- Job: in a hand plane, a cap presses the blade on to its bed. It rocks about this screw's head, which holds it down in the middle.
- Cap: 6 mm thick, its top face 16 mm above the bed. It has a keyhole: a 12 mm round end to pass over the head, then a slot 6.4 mm wide. At the working position the slot's top edge has a 90° countersink, 7.8 mm across.
- Bed: iron casting with a blind M6 hole, threaded 8.5 mm deep.
- Between them the screw passes through slots at least 11 mm wide.
- Pull: up to 1.8 kN.
- The cap tends to creep up the bed with the blade when the depth is changed, and mustn't.
- Height is set once with a screwdriver, for blades of slightly different thickness. The head is in view.
- 10,000 a year.

An M6 shank carries 1.8 kN at 1800/20 = 90 MPa, which C10C steel takes without hardening. The screw is cold headed, slotted, thread rolled and chromed, since the head shows.

The head is 10.5 mm across: it passes the 12 mm end of the keyhole and overlaps the 6.4 mm slot by 2 mm on each side. It is 4 mm high, with a slot 1.2 mm wide and 2 mm deep.

Under it a 45° cone, 1.1 mm high, sits in the cap's countersink. To creep, the cap would have to climb the cone against the clamp force. To take it off, the user slackens the clamp, presses the cap down off the cone and slides it.

The shank is 23 mm long. That is 16 mm down to the bed and 7 mm of thread in the iron, with 1.5 mm of thread left below for setting the height.

CAD program (OpenSCAD, mm):

```openscad
// Cap screw.

$fn = 96;

PITCH = [[4, 0.7], [5, 0.8], [6, 1], [8, 1.25]];
CAP_SCREW_D = 6;
CAP_SCREW_L = 23;
CAP_SCREW_HEAD = 10.5;
CAP_SCREW_HEAD_T = 4;
CATCH = 1.1;
// screwdriver slots
SLOT_CUT = 1.2;
SLOT_DEPTH = 2;

eps = 0.01;

module screwdriver_slot(top) {
    translate([0, 0, top])
        cube([30, SLOT_CUT, 2 * SLOT_DEPTH], center = true);
}

// Radius of the blank on which a thread is rolled.
function blank_r(d, pitch) = (d - 0.65 * pitch) / 2;

// A shank that hangs from z = 0, threaded from its tip, flared under the head.
// It reaches eps into the head.
module screw_shank(d, pitch, length, thread) {
    neck = blank_r(d, pitch);
    rotate_extrude()
        polygon([
            [0, -length],
            [d / 2, -length],
            [d / 2, thread - length],
            [neck, thread - length],
            [neck, -CATCH],
            [neck + CATCH, 0],
            [neck + CATCH, eps],
            [0, eps],
        ]);
}

module cheese_head(d, high, r_bottom = 0.3, r_top = 1) {
    rotate_extrude()
        hull() {
            square([d / 2 - r_top, high]);
            translate([d / 2 - r_bottom, r_bottom]) circle(r_bottom);
            translate([d / 2 - r_top, high - r_top]) circle(r_top);
        }
}

module screw() {
    screw_shank(CAP_SCREW_D, lookup(CAP_SCREW_D, PITCH),
                CAP_SCREW_L, CAP_SCREW_L - CATCH - 1.5);
    cheese_head(CAP_SCREW_HEAD, CAP_SCREW_HEAD_T);
}

difference() {
    screw();
    screwdriver_slot(CAP_SCREW_HEAD_T);
}
```
